- Outer wall of a water jacket inside a vacuum chamber.
- It covers a 316L liner with two helical water channels, one out and one back, each 6 mm wide. The lands between them are as narrow as 3.2 mm, and water must not cross them.
- The liner measures 90.08 mm over its lands. Counted from its rear shoulder, which is 93 mm across, its body runs forward 177.5 mm, and a spigot 84 mm across goes on for another 5 mm; the sleeve goes on from the front.
- A shroud of 94 mm bore slides over the finished jacket.
- Load: water at 4 bar inside, vacuum outside, so 0.5 MPa.
- Baked at 200 °C with the water drained. Leakage under 1e-9 mbar l/s.
- 60 a year, from a workshop that turns and welds.

Keeping the two water paths apart sets the fit. A sleeve that slips on would leave a gap over every land, so this one is bored to 90.0 mm, 0.08 mm under the liner, and shrunk on. Heated to 400 °C, its bore grows by 17e-6 × 380 × 90 = 0.58 mm, which leaves 0.5 mm to slide with. The rear 2.5 mm of the bore opens to 91 mm as a guide.

The wall is 1.5 mm. Pressure stresses it to 0.5 × 45.7 / 1.5 = 15 MPa. The shrink fit adds up to 0.08 / 90 × 193,000 = 170 MPa, close to the yield of 316L, so each jacket needs a pressure test.

Outside it is 93 mm, flush with the liner's shoulder and 0.5 mm clear of the shroud all round. It is turned from 316L like the liner, and at 177.5 mm long it ends level with the liner's body, behind the spigot. A weld at each end seals the water from the vacuum.

CAD program (OpenSCAD, mm):

```openscad
// Jacket sleeve.

$fn = 192;

EDGE = 0.5;
LEAD_IN_L = 2.5;
JACKET_L = 180;
SLEEVE_D = 93;
SLEEVE_WALL = 1.5;
SLEEVE_STOP = 2.5;
SHRINK = 0.08;  // the sleeve grips the lands, so that no water crosses from one start to the other
LINER_D = SLEEVE_D - 2 * SLEEVE_WALL + SHRINK;
SLEEVE_L = JACKET_L - SLEEVE_STOP;

// Revolves an outline of [diameter, z] points.
module turned(points) {
    rotate_extrude()
        polygon([for (p = points) [p[0] / 2, p[1]]]);
}

SLEEVE_INSIDE = [
    [LINER_D - SHRINK + 2 * EDGE, 0],
    [LINER_D - SHRINK, LEAD_IN_L],
    [LINER_D - SHRINK, SLEEVE_L]
];

turned(concat(SLEEVE_INSIDE, [[SLEEVE_D, SLEEVE_L], [SLEEVE_D, 0]]));
```
